- Fixes a small brushed motor, lying level, in a plastic gear housing, and keeps it from turning or sliding.
- Datum: motor axis and the motor's front face.
- Motor: 27.7 mm across; centring boss 10 mm across and 2.5 mm high; two M2.5 threads, 4 mm deep, 8 mm to either side of the axis on a level line.
- A pinion on the shaft begins 4 mm ahead of the face.
- Housing: floor 14.5 mm below the axis, outer roof 8 mm above. It parts at axis height, closes from above, and can be moulded to suit the bracket.
- Load: 0.016 N m of reaction, and about 6 N sideways at the pinion.
- 120,000 a year.

The load is tiny: 0.016 N m on screws 16 mm apart is 1 N each. What matters is that the motor sits square and the part is cheap. A flat plate does it. With no bend there is no angle to hold, and a progressive die pierces and blanks it from galvanised strip that needs no later plating.

The plate is 24 mm wide and 19.5 mm high, and its edges can stand in slots of the housing. The closing roof then keeps it down without screws of its own. It reaches 13 mm below the axis but only 6.5 mm above, to fit under the roof.

A 10.1 mm hole centres the motor on its boss, and two 2.8 mm holes clear the M2.5 screws. At 1.21 mm the sheet leaves a 4 mm long screw 2.8 mm of thread without reaching the bottom. The screw heads, 2.1 mm high, then end 3.3 mm ahead of the motor's face, short of the pinion. Corners are rounded by 1.5 mm to enter the slots.

The model, in build123d:

```python
"""Motor bracket. A flat plate about the motor's axis; the motor bears on z = 0."""

from build123d import *

SPLIT_Z = 40.5  # height of the motor's axis, where the housing parts; BRACKET_Z and BRACKET_TOP are heights from the same level
MOTOR_BOSS = 10
MOTOR_HOLES = 16
BRACKET_T, BRACKET_W, BRACKET_Z, BRACKET_TOP, BRACKET_ROUND = 1.21, 24, 27.5, 47, 1.5

with BuildPart() as bracket:
    with BuildSketch():
        with Locations((0, (BRACKET_Z + BRACKET_TOP) / 2 - SPLIT_Z)):
            RectangleRounded(BRACKET_W, BRACKET_TOP - BRACKET_Z, BRACKET_ROUND)
        Circle(MOTOR_BOSS / 2 + 0.05, mode=Mode.SUBTRACT)
        with GridLocations(MOTOR_HOLES, 0, 2, 1):
            Circle(1.4, mode=Mode.SUBTRACT)
    extrude(amount=BRACKET_T)

result = bracket.part
```
